At each corner of a small mecanum carrier, this block ties one wheel drive to the frame. Datums are the wheel's axis and the block's outer face, which lies on the side wall's 4 mm web, in a pocket 68.2 mm wide; four M4 screws come through the web on a 52 mm square. The drive enters from outside: its 55.96 mm flange seats 12 mm behind the face and has six M4 threads on a 48 mm circle, the first 30 degrees above level, and its 34 mm encoder passes on through. The floor plate lies 34 mm below the axis, with M5 screws 12 mm to each side; a cross member stands 34 mm beside the axis, left or right by corner, with M5 screws 26 mm below and 24 mm above it. All M5 screws lie 19 mm behind the face. At the drive's seat the wheel pushes up with 1,084 N and tips with up to 80 N·m. Dry rooms; 120 a year.

The block has to hold an overhung wheel square to the frame, so the pilot and the wall face must agree. I mill it from 6061-T6, with face, outline and pilot in one set-up.

It measures 68 x 66 x 26 mm. The pilot is 56 mm wide and 12 mm deep. Behind it a 38 mm hole lets the encoder through with 2 mm all round.

The 80 N·m pulls on six screws at 24 mm radius. The worst one sees 2 x 80 / (6 x 0.024) = 1,110 N, which an M4 holds. Their heads sink 4.5 mm into the back, which leaves 9.5 mm of metal to clamp.

Both flanks are tapped for the cross member, though each corner uses only one, so a single bracket serves all four corners. The M5 threads are 9.5 mm deep.

CAD program (build123d, mm):

```python
"""Wheel bracket. The origin lies on the wheel's axis, in the wheel's middle plane; y runs up and z outward, so the block's outer face is at z = -37."""

import math
from typing import NamedTuple
from build123d import *

BELLY = 12
FLOOR_T = 4
DECK = BELLY + FLOOR_T
WALL_WEB = 4
WHEEL_D = 100
WHEEL_OUT = 33
AXLE_Z = WHEEL_D / 2
SPINDLE_FLANGE_D = 56
SPINDLE_BACK = -46
MOUNT_CIRCLE = 48
MOUNT_SCREWS = 6
SHIELD_T = 3
BRACKET_W, BRACKET_T, BRACKET_TOP, BRACKET_HOLE, BRACKET_PITCH = 68, 26, 32, 38, 52
BRACKET_FACE = -WHEEL_OUT - WALL_WEB
BRACKET_BACK, BRACKET_BOTTOM = BRACKET_FACE - BRACKET_T, DECK - AXLE_Z
BRACKET_SCREW_Z, BRACKET_FOOT_X, BRACKET_TIE_Y = BRACKET_BACK + 7, 12, (-26, 24)
PITCH = {2.5: 0.45, 3: 0.5, 4: 0.7, 5: 0.8, 6: 1}
TAP_DRILL = {2.5: 2.05, 3: 2.5, 4: 3.3, 5: 4.2, 6: 5}
CLEARANCE = {2.5: 2.9, 3: 3.4, 4: 4.5, 5: 5.5, 6: 6.6}
COUNTERBORE = {4: 7.5, 5: 9.5}
UP, DOWN = (0, 0, 1), (0, 0, -1)
ON_BASE = (Align.CENTER, Align.CENTER, Align.MIN)


class Drilling(NamedTuple):
    """A hole from 'at' along 'along': drilled to d, then tapped, countersunk or counterbored."""
    at: tuple
    along: tuple
    d: float
    depth: float
    through: bool = True
    tap: float = 0
    tap_depth: float = 0
    sink: float = 0
    bore: float = 0
    bore_depth: float = 0


def tapped(at, along, size, length, through=False):
    return Drilling(at, along, TAP_DRILL[size], length if through else length + 3 * PITCH[size], through, size, length)


def counterbored(at, along, size, depth, bore_depth):
    return Drilling(at, along, CLEARANCE[size], depth, bore=COUNTERBORE[size], bore_depth=bore_depth)


def alike(holes):
    """The holes, sorted into patterns of the same sizes."""
    patterns = {}
    for hole in holes:
        patterns.setdefault(hole[2:], []).append(hole)
    return list(patterns.values())


def drill(holes):
    """Cuts the holes into the part that is being built."""
    for pattern in alike(holes):
        hole = pattern[0]
        with Locations(*[Plane(each.at, z_dir=each.along) for each in pattern]):
            Cylinder(hole.d / 2, hole.depth, align=ON_BASE, mode=Mode.SUBTRACT)
            if hole.tap:
                Cylinder(hole.tap / 2, hole.tap_depth, align=ON_BASE, mode=Mode.SUBTRACT)
            if hole.sink:
                Cone(hole.sink / 2, hole.d / 2, (hole.sink - hole.d) / 2, align=ON_BASE, mode=Mode.SUBTRACT)
            if hole.bore:
                Cylinder(hole.bore / 2, hole.bore_depth, align=ON_BASE, mode=Mode.SUBTRACT)


def polar(radius, degrees):
    return radius * math.cos(math.radians(degrees)), radius * math.sin(math.radians(degrees))


def circle_of(diameter, count, z, first=0):
    return [(*polar(diameter / 2, first + 360 * k / count), z) for k in range(count)]


def grid_of(pitch, centre=(0, 0)):
    return [(centre[0] + i * pitch[0] / 2, centre[1] + j * pitch[1] / 2) for i in (-1, 1) for j in (-1, 1)]


def chamfered(corners):
    """The outline through corners (r, z) or (r, z, chamfer)."""
    points = []
    for k, (r, z, *size) in enumerate(corners):
        if not size:
            points.append((r, z))
            continue
        for near in (corners[k - 1], corners[(k + 1) % len(corners)]):
            share = size[0] / math.hypot(near[0] - r, near[1] - z)
            points.append((r + (near[0] - r) * share, z + (near[1] - z) * share))
    return points


def half_section(corners, plane=Plane.XZ):
    with BuildSketch(plane) as section:
        Polygon(*chamfered(corners), align=None)
    return section.sketch


MOUNT_POINTS = circle_of(MOUNT_CIRCLE, MOUNT_SCREWS, 0, 30)
SHIELD_Z = SPINDLE_BACK - SHIELD_T
MOUNT_SEAT = BRACKET_BACK + 4.5
BRACKET_FACE_HOLES = [tapped((x, y, BRACKET_FACE), DOWN, 4, 9.5) for x, y in grid_of((BRACKET_PITCH, BRACKET_PITCH))]
BRACKET_MOUNT_HOLES = [counterbored((x, y, BRACKET_BACK), UP, 4, SHIELD_Z - BRACKET_BACK, MOUNT_SEAT - BRACKET_BACK) for x, y, _ in MOUNT_POINTS]
BRACKET_EDGE_HOLES = [*[tapped((side * BRACKET_FOOT_X, BRACKET_BOTTOM, BRACKET_SCREW_Z), (0, 1, 0), 5, 9.5) for side in (-1, 1)],
                      *[tapped((side * BRACKET_W / 2, y, BRACKET_SCREW_Z), (-side, 0, 0), 5, 9.5) for side in (-1, 1) for y in BRACKET_TIE_Y]]

with BuildPart() as bracket:
    with Locations((0, BRACKET_BOTTOM, BRACKET_BACK)):
        Box(BRACKET_W, BRACKET_TOP - BRACKET_BOTTOM, BRACKET_T, align=(Align.CENTER, Align.MIN, Align.MIN))
    revolve(half_section([(0, BRACKET_BACK), (BRACKET_HOLE / 2, BRACKET_BACK), (BRACKET_HOLE / 2, SHIELD_Z), (SPINDLE_FLANGE_D / 2, SHIELD_Z),
                          (SPINDLE_FLANGE_D / 2, BRACKET_FACE - 0.5), (SPINDLE_FLANGE_D / 2 + 0.5, BRACKET_FACE), (0, BRACKET_FACE)]), Axis.Z, mode=Mode.SUBTRACT)
    drill(BRACKET_FACE_HOLES + BRACKET_MOUNT_HOLES + BRACKET_EDGE_HOLES)

result = bracket.part
```
